A soft polyurethane tread is bonded round this core to make one roller of a mecanum wheel. From the roller's middle, the tread reaches 51 mm each way; it is a barrel 38 mm across in the middle and 24.5 mm at its ends, and should be at least 2 mm thick everywhere. Inside, the core turns on a fixed shaft, 15 mm across in the middle, by two needle cups, 16 mm outside and 14 mm long, that lie from 33.8 to 47.8 mm out. A thrust washer at each end has a 16.02 mm pilot, 2 mm long, and a 19 mm flange that seats 50 mm out. One end may take 1.65 kN across, and 1.52 kN along the axis. Mass counts, as a vehicle has 36 rollers; 1,800 are made a year.

With 36 in each vehicle, the core should be light, and it must hold pressed-in bearings. Turned 6061 does both: at about 29 cm³ it weighs 80 g, where steel would weigh 230 g.

The outside follows the barrel roughly, with straight cuts. It is 27 mm across for the middle 36 mm, then tapers to 20 mm at the ends. That leaves 5.5 mm of tread in the middle, where it is thickest, and 2.25 mm at the ends. The 20 mm end face backs the thrust washer's whole flange.

The bore is 15.5 mm, a quarter of a millimetre clear of the shaft all round. At each end it opens to 15.97 mm for 16.2 mm, and this one seat grips both the needle cup and the washer's pilot. The wall at the mouth is 2 mm, the thinnest place. The outside is blasted and primed for the polyurethane, with the bores plugged.

CAD program (CadQuery, mm):

```python
"""Roller core."""

import cadquery as cq

TREAD_L = 102
CORE_D, CORE_END_D, CORE_WAIST_L, CORE_BORE = 27, 20, 36, 15.5
NEEDLE_D = 16
NEEDLE_L = 14
THRUST_T = 1
THRUST_PILOT_L = 2

CORE_END = TREAD_L / 2 - THRUST_T
CORE_OUTSIDE = [(CORE_END_D, -CORE_END), (CORE_D, -CORE_WAIST_L / 2), (CORE_D, CORE_WAIST_L / 2), (CORE_END_D, CORE_END)]
NEEDLE_Z, NEEDLE_SEAT_D = CORE_END - THRUST_PILOT_L - 0.2 - NEEDLE_L, NEEDLE_D - 0.03  # R6 for light metal

core = (
    cq.Workplane("XZ")
    .polyline([(0, -CORE_END), *[(d / 2, z) for d, z in CORE_OUTSIDE], (0, CORE_END)])
    .close()
    .revolve(360, (0, 0, 0), (0, 1, 0))
    .faces(">Z")
    .workplane()
    .cboreHole(CORE_BORE, NEEDLE_SEAT_D, CORE_END - NEEDLE_Z)
    .faces("<Z")
    .workplane()
    .hole(NEEDLE_SEAT_D, CORE_END - NEEDLE_Z)
    .faces("<Z or >Z")
    .edges(cq.selectors.RadiusNthSelector(0))
    .chamfer(0.3)
)

result = core
```
